A small cleaning robot carries its water and dust behind its wheels, and its nose tends to lift when it starts off. Two ballast pieces near the front caster hold it down.

- Mass: at least 100 g each.
- Seat: a round socket in the plastic chassis, 25.4 mm across at the seat and 12 mm deep, widening slightly upward. The piece stands on crossed ribs in it and is glued there, as the robot is turned over to clean its brushes.
- Height: at most 35 mm above those ribs, because a circuit board lies over it.
- Indoor air, with some damp from a water tank in the same machine.
- No lead. The piece is never seen, and should cost little more than its metal.
- 120,000 pieces a year.

Nothing here needs a shape, only grams in a small round space. Steel bar of 25 mm weighs 3.85 g per millimetre, so a 30 mm length gives 116 g and leaves 5 mm under the board's limit. Aluminium at that size would weigh 40 g.

I saw it from bright drawn S235 round bar, 25 mm h11, which is never over 25 mm. The bar's own surface fits the socket with 0.2 mm all round at the seat, so no turning is needed. Hot-rolled bar won't do: it may be 0.5 mm oversize, and the socket has only 0.4 mm to spare. The saw cuts are the only worked faces. Tumbling takes off the burrs, which could otherwise scrape the socket or shed chips near the electronics. Zinc plating keeps rust away in the damp. Both ends are alike, so it can be dropped in either way up. The glue must not be left out: without it the piece would slide onto the circuit board when the robot is turned over.

The model, in build123d:

```python
"""Front weight."""

from build123d import *

DRAFT = 0.6
WEIGHT_D = 25
WEIGHT_L = 30
ADD = Mode.ADD


def disc(d, at=(0, 0)):
    with BuildSketch() as sketch:
        with Locations(at):
            Circle(d / 2)
    return sketch.sketch


def outlines(sketches):
    faces = [f for s in (sketches if isinstance(sketches, list) else [sketches]) for f in s.faces()]
    return [f if f.normal_at().Z > 0 else -f for f in faces]


def pad(sketches, z0, z1, mode=ADD, draft=DRAFT, on=Plane.XY, r=0):
    """Extrudes from z0 to z1, narrowing toward z1 by the draft; r rounds the edges at z1."""
    blocks = [extrude(face, abs(z1 - z0), taper=draft, mode=Mode.PRIVATE).solid() for face in outlines(sketches)]
    if r:
        blocks = [b.fillet(r, b.edges().group_by(Axis.Z)[-1]) for b in blocks]
    places = on if isinstance(on, list) else [on]
    add([place * Pos(0, 0, z0) * (b if z1 > z0 else b.mirror(Plane.XY)) for b in blocks for place in places], mode=mode)


def prism(sketches, z0, z1, mode=ADD, on=Plane.XY):
    pad(sketches, min(z0, z1), max(z0, z1), mode, 0, on)


with BuildPart() as weight:
    prism(disc(WEIGHT_D), 0, WEIGHT_L)

result = weight.part
```
